- Carries tool-roll torque across a robot's wrist joint, from a large hypoid ring to a mitre gear.
- Peak torque 30 N m, reversing, at up to 100 rpm, in oil.
- Everything on it has a 17 mm bore. From the mitre gear's outer end, as datum:
  - mitre gear, 0 to 10.5 mm
  - shim, then an angular-contact bearing, 11 to 18 mm
  - spacer, then a second bearing, 27.5 to 34.5 mm
  - shim, then the hypoid ring, 35 to 49 mm
- The hypoid ring has a recess of 34 mm diameter, 5 mm deep, beyond 49 mm. Nothing may stand out of it.
- Keyways in both gears are cut to order.
- Both shims are drawn at 0.5 mm. Each is picked at assembly, from 0.2 to 0.8 mm.
- The bearings need preload, and the whole stack must be held together from one end.
- 1,500 a year.

One pull has to clamp the whole stack. A 21 mm collar, 1.5 mm thick, backs the mitre gear at one end. The other end carries an M15 × 1 thread for a self-locking bearing nut, which fits in the ring's recess and needs no groove for a tab washer. Between them the shaft is a plain 17 mm, so every piece goes on from the thread's end. A 2 mm wide undercut lets the thread finish cleanly.

The thinnest shims set the shaft's length. It ends 53.4 mm from the datum, level with the ring when both shims are 0.2 mm. An end at 54 mm, level with the ring at 0.5 mm shims, would then stand 0.6 mm out of the recess. The thickest shims leave the nut's outer 1.2 mm without thread, so the nut is also set with locking compound.

The keys decide the rest. With one 5 × 5 × 10 key per gear, 30 N m makes 30 / 0.0085 = 3,530 N on 2 × 5 mm, or 353 MPa, which is too much for plain steel. Two keys opposite each other never share evenly, and count as one and a half: 353 / 1.5 = 235 MPa, under the 305 MPa at which normalised C45 yields. They leave 11 mm between the keyseat floors. Taken as an 11 mm round bar, this core sees 16 × 30 / (π × 0.011³) = 115 MPa in shear, which C45 bears without hardening.

The shaft is turned and threaded, then the four keyseats are milled. Last, the 17 mm diameter is ground to k5 for the bearings, 17.001 to 17.009 mm, which turning alone doesn't hold.

The model, in FreeCAD:

```python
"""Cross shaft.

z = 0 is the collar's outer face; the brief's datum, where the mitre gear meets the collar, is at z = 1.5.
The places in the constants count from a point 31 mm before that datum.
"""

import math
import FreeCAD as App
import Part
from FreeCAD import Vector

LEAD_IN = 0.5
SMALL_LEAD_IN = 0.3
SHRUNK = 0.08  # how far outside the shaft's surface the keyseat cuts start
KEY_WIDTH, KEY_LENGTH, KEY_SUNK = 5, 10, 3
KM2_BORE = 15
B7903_BORE = 17
J6_RING_BACK = -85
MITRE_KEYS, RING_KEYS = 36.5, 72
THREAD_START, THREAD_END = 80.5, -J6_RING_BACK - 0.6  # short of the ring's back, which comes 0.6 nearer with both shims at 0.2
START = 29.5
COLLAR_D, COLLAR_END = 21, 31
RELIEF_D, RELIEF_START = 13.4, THREAD_START - 2


def turned():
    """The round piece, revolved from its (radius, z) contour."""
    collar, seat, relief, thread = COLLAR_D / 2, B7903_BORE / 2, RELIEF_D / 2, KM2_BORE / 2
    shoulder = COLLAR_END - START
    relief_start = RELIEF_START - START
    thread_start = THREAD_START - START
    length = THREAD_END - START
    corners = [
        (0, 0),
        (collar - LEAD_IN, 0),
        (collar, LEAD_IN),
        (collar, shoulder - LEAD_IN),
        (collar - LEAD_IN, shoulder),
        (seat, shoulder),
        (seat, relief_start - SMALL_LEAD_IN),
        (seat - SMALL_LEAD_IN, relief_start),
        (relief, relief_start),
        (relief, thread_start),
        (thread, thread_start),
        (thread, length - SMALL_LEAD_IN),
        (thread - SMALL_LEAD_IN, length),
        (0, length),
    ]
    points = [Vector(r, 0, z) for r, z in corners]
    section = Part.Face(Part.makePolygon(points + points[:1]))
    return section.revolve(Vector(0, 0, 0), Vector(0, 0, 1), 360)


def keyseat(middle, side=1):
    """The cut for a key with rounded corners, on the +x or -x side of the shaft."""
    floor = side * (B7903_BORE / 2 - KEY_SUNK)
    r = KEY_WIDTH / 2 - 0.05
    y, z = KEY_WIDTH / 2 - r, KEY_LENGTH / 2 - r
    runs = []
    for k, (v, w) in enumerate([(y, z), (-y, z), (-y, -z), (y, -z)]):
        angles = [math.radians(90 * k + a) for a in (0, 45, 90)]
        runs.append([Vector(floor, v + r * math.cos(a), middle + w + r * math.sin(a)) for a in angles])
    edges = []
    for run, following in zip(runs, runs[1:] + runs[:1]):
        edges.append(Part.Arc(*run).toShape())
        edges.append(Part.LineSegment(run[-1], following[0]).toShape())
    return Part.Face(Part.Wire(edges)).extrude(Vector(side * (KEY_SUNK + SHRUNK), 0, 0))


shaft = turned()
for at in (MITRE_KEYS, RING_KEYS):
    for side in (1, -1):
        shaft = shaft.cut(keyseat(at - START, side))

result = shaft
Part.show(result)
```
